A breaker's trip unit lives on power taken from the main conductor, and this magnetic ring, 9,000 a year, supplies it: it should give about 18 mA into 18 V at 500 A, yet not flood the electronics at 2,500 A, 50 Hz, where they short the rectifier that it feeds. From the conductor's axis, the ring must clear a plastic tube of 74.2 × 34.2 mm and stay inside a housing of 89 × 53 mm. It passes through two finished windings of 1,800 turns each, 37 ohms in series, which lie 22 mm above and below the axis, each with an eye 16.4 mm deep, 1.4 mm high and 70 mm long.

Limiting the power at high current is the core's real task, so I let it saturate. I use 80% nickel-iron, which also works at low current, as thin tape wound through the finished windings. A solid ring couldn't be threaded through them.

Eight turns of 15 mm tape build up 0.8 mm, which passes the 16.4 × 1.4 mm eyes. About 10.5 mm² of that is metal. Between −0.75 and +0.75 T, the 3,600 turns hold 3,600 × 10.5 × 10⁻⁶ × 1.5 = 0.057 V s. With 18 V at the output and the drop in the windings' 37 ohms, this is used up in about 2.7 ms of each 10 ms half-wave at 500 A, and the supply then stops until the next one. The mean current is about 21 mA, less the rectifier's losses. At 2,500 A, with the rectifier shorted, only its own 1.5 V or so and the drop in the warm windings, about 45 ohms, use up the volt-seconds. That takes about 2.8 ms, and the mean current is about 0.12 A, where an unsaturated core would pass 0.63 A. The windings then take 0.25 A r.m.s. and 2.8 W, instead of 0.69 A and 22 W.

The window is 80.7 × 42.7 mm with corners of 4.35 mm radius. That leaves 72 mm of straight tape on each long side, enough for the 70 mm windings.

CAD program (build123d, mm):

```python
"""Sensor core."""

from functools import cache
from build123d import *

PLAY = 0.1


class Datum:
    """Sketch planes on which the product's y and z hold, for a piece whose origin lies at this point."""

    def __init__(self, origin=(0, 0)):
        self.y, self.z = origin

    def side(self, x):
        """(y, z), extrudes to the right."""
        return Plane((x, -self.y, -self.z), (0, 1, 0), (1, 0, 0))

    def front(self, y):
        """(x, z), extrudes to the front."""
        return Plane((0, y - self.y, -self.z), (1, 0, 0), (0, -1, 0))

    def back(self, y):
        """(-x, z), extrudes to the rear."""
        return Plane((0, y - self.y, -self.z), (-1, 0, 0), (0, 1, 0))

    def level(self, z):
        """(x, y), extrudes upward."""
        return Plane((0, -self.y, z - self.z), (1, 0, 0), (0, 0, 1))


CUT = Mode.SUBTRACT
CORE_WINDOW = (78, 40)
CORE_CORNER = 3
RING_BUILD = 4
CORE_TAPE = 15
CORE_BUILD = 0.8
COIL_EYE = (16.4, 1.4)


def sensor_ring(inner=0, outer=RING_BUILD):
    """A ring round the conductor, between these distances outward from CORE_WINDOW."""
    for grow, mode in ((outer, Mode.ADD), (inner, CUT)):
        RectangleRounded(*[size + 2 * grow for size in CORE_WINDOW], CORE_CORNER + grow, mode=mode)


@cache
def make_sensor_core():
    """Eight turns of 80% nickel-iron tape, laced through both windings. Its 10.5 mm2 saturate at 0.75 T, just over a quarter into each half wave at 2500 A, with the rectifier shorted."""
    inner = (RING_BUILD - COIL_EYE[1] + PLAY) / 2
    with BuildPart() as core:
        with BuildSketch(Datum().front(0)):
            sensor_ring(inner, inner + CORE_BUILD)
        extrude(amount=CORE_TAPE / 2, both=True)
    return core.part


result = make_sensor_core()
```
